Bridge between the front and rear motor carriers of a small quadcopter, and a shelf for its video transmitter. Datum: the part's own centre, y aft, mm.

- Both carriers are 2 thick and must lie flush with it. Their facing edges have notches with 45 degree sides and a flat 7.3 wide at y ±58.8.
- A joint plate under each end offers one M2 hole at (0, ±54.5).
- The transmitter, 20.5 x 29, sits on top at y 40 and is tied down. With its antenna it weighs about 17 g. Five thin wires go from it to a socket below, near (-7.5, 20.5).
- A flight controller 36 wide lies 11 below. Its USB and serial sockets face sideways at its left or right edge, between y -9 and 7, and plugs must be reached by hand.
- 1,500 needed each year.

Seventeen grams is a trivial load, so the neighbours set the thickness: 2 mm, to lie flush. Using 7075-T6 lets it be routed, tumbled and anodised from the same sheet as they are.

The deck is 117 mm long and 32 mm wide. Its ends taper at 45 degrees to 7 mm and sit in the carriers' notches with 0.3 mm all round. With one M2 screw at each end, the taper also keeps the carriers nearly square to the deck until they are fixed down.

A notch 22 mm long and 3.3 mm deep in each side uncovers the edge of the flight controller, so fingers can get at the USB plug. Eight windows and two chevrons lighten the plate. The transmitter's wires drop through one of the windows, and tumbling takes off the sharp edges that would cut their insulation.

CAD program (CadQuery, mm):

```python
"""Top deck."""

import cadquery as cq

PLATE_T = 2
M2_HOLE = 2.2
CORNER_R, FINE_R = 1.5, 0.8  # routed corners
DECK_HALF, DECK_SIDE, DECK_TAPER = 16, 46, 12.5  # its ends are cut at 45 degrees and let into the carriers
NOTCH_L, NOTCH_DEEP = 22, 3.3
WINDOW_X, WINDOW_YS = 7.5, (21, 39.5)
WINDOW_W, WINDOW_L, WINDOW_EAR_W, WINDOW_EAR_L = 7.4, 9.4, 4.4, 11.6
CHEVRON = [(0, 6.5), (5.2, 11.3), (7.4, 9), (0, 1.8)]
CHEVRON_PITCH = 15
SPLICE_AT = 54.5


def both_sides(half):
    """The points of the +x half, then their mirror images in the order that closes an outline."""
    return [*half, *[(-x, y) for x, y in reversed(half) if x]]


def rounded(points, radius):
    """A polygonal plate with every corner rounded."""
    return cq.Workplane("XY").polyline(points).close().extrude(PLATE_T).edges("|Z").fillet(radius)


aft = [(DECK_HALF - NOTCH_DEEP, NOTCH_L / 2), (DECK_HALF, NOTCH_L / 2), (DECK_HALF, DECK_SIDE), (DECK_HALF - DECK_TAPER, DECK_SIDE + DECK_TAPER)]

ear = cq.Workplane("XY").rect(WINDOW_EAR_W, WINDOW_EAR_L).extrude(PLATE_T).edges("|Z").fillet(FINE_R)
window = cq.Workplane("XY").slot2D(WINDOW_L, WINDOW_W, 90).extrude(PLATE_T).union(ear)
chevron = rounded(both_sides(CHEVRON), FINE_R)

deck = (
    rounded(both_sides([(x, -y) for x, y in reversed(aft)] + aft), CORNER_R)
    .cut(chevron)
    .cut(chevron.translate((0, -CHEVRON_PITCH, 0)))
)
for x, y in both_sides([(WINDOW_X, way * y) for y in WINDOW_YS for way in (1, -1)]):
    deck = deck.cut(window.translate((x, y, 0)))
deck = deck.pushPoints([(0, SPLICE_AT), (0, -SPLICE_AT)]).circle(M2_HOLE / 2).cutBlind(PLATE_T)

result = deck
```
